- Job: braces a hanging pivot lug of a mobile robot's chassis against sideways force.
- Heights are above the floor; distances are from the chassis's centre line.
- Main plate: underside at height 155.
- Tunnel wall: outer face at 44.8, from height 40 up to the main plate.
- Lug: 15.9 thick, inner face at 143.6, hanging from the main plate to height 36 where the brace stands.
- The lug's two M10 threads are 35 apart along the chassis. The brace stands between them, and their ends must stay open.
- Wall and lug are welded to the main plate first, so seams fill both upper corners.
- Load: 700 N sideways at the pivot, height 52, either way. That is half the loaded robot's weight of 1,970 N, sliding at a friction of 0.7.
- 200 a year, indoors.

The sideways force acts 103 mm below the main plate, so an unbraced lug would bend at its root. A flat plate between lug and tunnel wall takes the force straight across instead.

It is laser-cut from 4.76 mm mild steel and welded along three edges. It fills the 98.9 mm between the two faces and reaches from the main plate down to height 46. That is 6 mm below the pivot, so the force enters the plate itself and not a free end of the lug. It also leaves 6 mm of wall and 10 mm of lug below for the ends of the seams.

Stress does not set the thickness: 700 N over 4.76 x 109 mm is 1.3 MPa on average, and some 5 at the lower edge. At this thickness the plate fits easily between the two threads. Both upper corners are cut off by 8 mm to clear the seams already there.

The model, in FreeCAD:

```python
"""Lug gusset. Takes the pivot's load from the inner lug to the tunnel's wall.
Drawn flat: x is the distance from the chassis's centre line, y the height above the floor."""

import FreeCAD as App
import Part
from FreeCAD import Vector

PLATE = 4.76
LUG_PLATE = 15.88
CASTOR_HEIGHT = 155
TUNNEL_HALF = 40
TUNNEL_BOTTOM = 40
SWING_X = 160
PIVOT_PLAY = 0.5

INNER_LUG_X = SWING_X - PIVOT_PLAY - LUG_PLATE

wall, low = TUNNEL_HALF + PLATE, TUNNEL_BOTTOM + 6
corner = 8  # clears the seams
outline = Part.makePolygon([
    Vector(wall, low, 0),
    Vector(INNER_LUG_X, low, 0),
    Vector(INNER_LUG_X, CASTOR_HEIGHT - corner, 0),
    Vector(INNER_LUG_X - corner, CASTOR_HEIGHT, 0),
    Vector(wall + corner, CASTOR_HEIGHT, 0),
    Vector(wall, CASTOR_HEIGHT - corner, 0),
    Vector(wall, low, 0),
])
gusset = Part.Face(outline).extrude(Vector(0, 0, PLATE))

result = gusset
Part.show(result)
```
